A geared drive for a robot's hip and knee needs a front closure. It holds the output bearing's outer ring and the shaft seal.

Measured forward from the front face of the drive's housing:
- Housing: 124 mm across, with six M5 threads on a 112 circle. M5 × 16 screws should engage by 9 mm.
- The gear ring stands 1 mm out of the housing as a spigot just under 96 across.
- Crossed roller bearing 80 × 96 × 8 sits on that spigot, from 1 to 9. Its split outer ring must be clamped endwise, not pressed in.
- Seal 85 × 93 × 4, pressed in, from 9 to 13.
- The driven link turns at 14 and must not touch anything.
- Up to 3.6 kN radially through the bearing; road dust outside, grease inside.

Quantity: 200 a year.

One round piece has to centre the bearing, clamp it and hold the seal, so all its bores are turned in one setting. It is 7075, 124 mm across less 0.04.

The 96 mm seat is 8.9 deep: it takes the bearing and reaches 0.9 over the gear ring's spigot, which centres the cap. The cap stops 0.1 mm short of the housing. The screws therefore close on the bearing's ring and not on the housing. A 1.5 mm shoulder between the 96 and 93 bores does the clamping. At 3.6 kN the seat sees 3,600 / (96 × 8) = 4.7 MPa.

The front face lies at 13, 1 mm behind the turning link. Six counterbores, 6 deep, sink the 5 mm screw heads below it. Their floors are 7 mm from the housing, which gives a 16 mm screw its 9 mm of thread.

CAD program (CadQuery, mm):

```python
"""Large cap."""

import cadquery as cq

PLAY = 0.04  # off a pilot or a bonded shaft
NIP = 0.1  # stays open beside a crossed roller ring, so that the screws clamp the ring; its seats are h5 and H7
LEAD = 0.5  # lead-in chamfer
CLEAR = {2: 2.2, 2.5: 2.9, 3: 3.4, 4: 4.5, 5: 5.5, 6: 6.6, 8: 9}
COUNTERBORE = {3: 6, 4: 8, 5: 9.5, 6: 11}

# z = 0 is the front of the cap
od = 124
bolt = 5
bolt_circle = 112
case_screw = 16  # screws that close the unit
engage = 9
bearing = (80, 96, 8)  # crossed roller: bore, outside, width
seal = (85, 93, 4)  # bore, outside, width

# Levels along the axis, from the front to the back
bearing_back = -seal[2] - bearing[2]
cap_back = bearing_back - 1
case_seat = cap_back - engage + case_screw

seat, back = bearing[1], cap_back + NIP

result = (
    cq.Workplane("XY")
    .circle((od - PLAY) / 2)
    .circle(seal[1] / 2)
    .extrude(back)
    .faces("<Z").workplane()
    .hole(seat, -back - seal[2])
    .faces(">Z").edges(cq.selectors.RadiusNthSelector(-1)).chamfer(LEAD)
    .faces(">Z").edges(cq.selectors.RadiusNthSelector(0)).chamfer(0.3)
    .faces("<Z").edges().chamfer(0.3)
    .faces(">Z").workplane(origin=(0, 0, 0))
    .polarArray(bolt_circle / 2, 30, 360, 6)
    .cboreHole(CLEAR[bolt], COUNTERBORE[bolt], -case_seat)
)
```
